- Upright of a service cage on a travelling crane: four at the corners, one beside the door.
- Below: a floor frame of tube 44.45 mm wide, top at 466.2 mm. Above: a roof frame of the same width, underside at 3,255.6 mm.
- Mesh panels, ladder rungs and a door lock attach to its flat sides, at heights still open.
- Load: a person falling against it, 500 N at mid-height.
- Outer faces must be flush with both frames.
- Hands will touch it. Indoors.
- 200 a year.

Flush faces on both frames settle the outside: 44.45 mm square tube, which also offers a flat side to everything that is attached later. The wall is my choice.

With a 2 mm wall and rounded corners the section has about 4,450 mm³. A 500 N push in the middle of 2,789 mm, with the ends taken as free to turn, gives 349 N m and 78 MPa. S235 carries that three times over, and the welded ends will help, so a thicker wall would only add weight.

The post is sawn to 2,789.35 mm, the distance between the frames, with square ends that butt against them. Their edges get a 0.4 mm break so that nobody is cut on them. There are no holes: the heights of panels, rungs and lock stay free, and one length serves all five places.

The part in CadQuery (millimetres):

```python
"""Cage post."""

import cadquery as cq

INCH = 25.4
EDGE_BREAK = 0.4  # on the open cut edges of pieces that are too large for the tumbler

CAGE_Z0 = 390
CAGE_Z1 = 3300
FLOOR_RAIL_H = 3 * INCH
ROOF_RAIL_H = 1.75 * INCH
POST_Z0, POST_Z1 = CAGE_Z0 + FLOOR_RAIL_H, CAGE_Z1 - ROOF_RAIL_H

length = POST_Z1 - POST_Z0
w, h, wall = 1.75 * INCH, 1.75 * INCH, 2

bore = (
    cq.Workplane("XY")
    .box(w - 2 * wall, h - 2 * wall, length)
    .edges("|Z")
    .fillet(wall / 2)
)

result = (
    cq.Workplane("XY")
    .box(w, h, length)
    .edges("|Z")
    .fillet(1.5 * wall)
    .cut(bore)
    .faces("|Z")
    .edges()
    .chamfer(EDGE_BREAK)
)
```
